A plug-in control card for a mask aligner needs the flat carrier that holds and connects its electronics. Positions are from the middle of its leading edge.

- Rack guides take 160 x 100 mm, 1.6 mm thick, with 2.5 mm clear along each long edge.
- A plug has 31 tails of 1 mm: 16 in a row 6 mm back and 15 in a row 8.5 mm back, both centred, 5 mm apart. Two 3 mm rivets hold it, 4 mm back and 42.5 mm to either side.
- Components have 0.5 mm leads: fourteen 14-lead chips and one 16-lead chip (2.54 mm pitch, rows 7.62 mm apart); 21 axial parts spanning 10.16 mm; 22 two-lead parts at 2.54 mm and four at 5.08 mm; one three-lead part at 2.54 mm.
- Plugging loads the plug with 31 N, either way. Fingers pull the card out by its rear edge.
- Parts are soldered. Rack air reaches 70 °C.
- 200 a year.

The guides and plug fix the outline and the front holes, so the work is in placing the components. I use FR4, which stands soldering and takes plated holes. It is drilled and routed, since a punching die wouldn't pay at 200 a year.

The 309 lead holes are 0.8 mm, giving a 0.5 mm lead 0.15 mm all round for insertion and solder. Tail holes are 1.3 mm for the same clearance, and rivet holes 3.2 mm. In front of each rivet hole is 2.4 mm of laminate. Half the load, 15.5 N, shears two strips there: 15.5 / (2 x 2.4 x 1.6) = 2 MPa, which is very little.

The 14-lead chips go in two rows of seven, mostly 17.78 mm apart, so 10.16 mm lies between neighbouring lead rows for small parts. The outermost holes leave 4.4 mm clear at the long edges. At the rear, 10 mm is free of holes for the fingers.

The model, in CadQuery:

```python
"""Board."""

import cadquery as cq

LENGTH, WIDTH = 160, 100
THICK = 1.6
LEAD_HOLE = 0.8
PINS = 31
PIN_PITCH = 2.5
ROW_PITCH = 5
FIX_SPAN = 85
BAR_HEIGHT = 10
LOWER, UPPER = (6, (BAR_HEIGHT - ROW_PITCH) / 2), (8.5, (BAR_HEIGHT + ROW_PITCH) / 2)  # each row's tails in x, and its height over the board
TAIL_HOLE = 1.3
PIN_Y = [((PINS - 1) / 2 - n) * PIN_PITCH for n in range(PINS)]
TAILS = [((UPPER if n % 2 else LOWER)[0], y) for n, y in enumerate(PIN_Y)]
FIX_X, FIX_HOLE = 4, 3.2
FIXINGS = [(FIX_X, FIX_SPAN / 2), (FIX_X, -FIX_SPAN / 2)]
GRID, GRID_X, GRID_Y = 2.54, -13, 0.5
CHIP_STEP, CHIP_ROWS, AXIAL_SPAN = 7, 3, 4  # grid steps
CHIPS = {**{f"U{1 + n}": (17.5 + CHIP_STEP * n, 11, 90) for n in range(7)},
         **{f"U{8 + n}": (14.5 + CHIP_STEP * n, -11, 270) for n in range(4)},
         "U12": (43.5, -12, 270), "U13": (50.5, -12, 270), "U14": (58.5, -12, 270)}
TIMER = {"U15": (58.5, -1.5, 0)}
SUPERVISOR = {"U16": (34, 2, 0)}
RESISTORS = {"R1": (11, 14.5, 90), "R2": (28, 10, 90), "R4": (42, 10, 270), "R5": (49.5, 15.5, 270),
             "R6": (60, 4, 0), "R7": (62, 2, 0), "R8": (60, -5, 0), "R10": (55, -11, 90),
             "R11": (55, -16, 270), "R12": (62.8, -16, 90), "R13": (64, -15, 90), "R14": (47, -11, 270),
             "R15": (40, -11, 90), "R16": (40, -16, 270), "R17": (32, -13, 270), "R18": (11, -14, 270),
             "R20": (23, -2, 270)}  # R20
METAL_FILMS = {"R3": (35, 13, 270), "R9": (54, -8, 270), "R19": (9.5, -7, 270)}
DIODE, LED = {"D1": (58, 3, 0)}, {"D2": (58, 5, 0)}
BEADS = {"C1": (18, 16, 0), "C2": (46, 16, 0), "C3": (15.5, -5, 0), "C4": (34.5, -16, 180), "C5": (63.5, -2.5, 270)}
OVALS = {"C6": (28.5, 14, 90), "C7": (58, 1.5, 180)}
PLATES = {"C8": (25.5, 15.5, 0), "C9": (30, 16, 270), "C10": (25.5, -13.5, 270), "C11": (53.5, -15.5, 270),
          "C12": (62, -6, 180), "C13": (39, -12.5, 270),
          "C21": (24.5, 3, 0), "C22": (24.5, 1, 0), "C24": (34.5, 5, 0), "C25": (45.5, -4, 0)}
PULSE_PLATES = {"C14": (54, -12.5, 270)}
FILTER_PLATES = {"C15": (49, 11.5, 270), "C16": (10, -11.5, 270), "C23": (24.5, 5, 0)}  # C23
LARGE_PLATES = {"C17": (42, 14, 90), "C18": (9.5, -15.5, 90), "C19": (47, -15, 270), "C20": (62.5, -11.5, 270)}


def on_grid(column, row):
    return GRID_X + GRID * column, GRID_Y + GRID * row


def place(column, row, direction):
    return cq.Location((*on_grid(column, row), 0), (0, 0, direction))


def two_leads(steps):
    return [(-steps * GRID / 2, 0), (steps * GRID / 2, 0)]


def dual_in_line(leads):
    row = [((n - (leads / 2 - 1) / 2) * GRID, -CHIP_ROWS * GRID / 2) for n in range(leads // 2)]
    return row + [(-x, -y) for x, y in row]


LEAD_PATTERNS = [(CHIPS, dual_in_line(14)), (TIMER, dual_in_line(16)), (RESISTORS | METAL_FILMS | DIODE, two_leads(AXIAL_SPAN)),
                 (LED | BEADS | OVALS | PLATES | PULSE_PLATES | FILTER_PLATES, two_leads(1)), (LARGE_PLATES, two_leads(2)),
                 (SUPERVISOR, [(n * GRID, 0) for n in (-1, 0, 1)])]
LEADS = [(place(*at) * cq.Location((*lead, 0))).toTuple()[0][:2]
         for parts, leads in LEAD_PATTERNS for at in parts.values() for lead in leads]

# The bare laminate with its lead and rivet holes; vias are left out
result = (
    cq.Workplane("XY")
    .box(LENGTH, WIDTH, THICK, centered=(False, True, False))
    .faces(">Z").workplane(origin=(0, 0, 0))
    .pushPoints(FIXINGS).hole(FIX_HOLE)
    .pushPoints(TAILS).hole(TAIL_HOLE)
    .pushPoints(LEADS).hole(LEAD_HOLE)
)
```
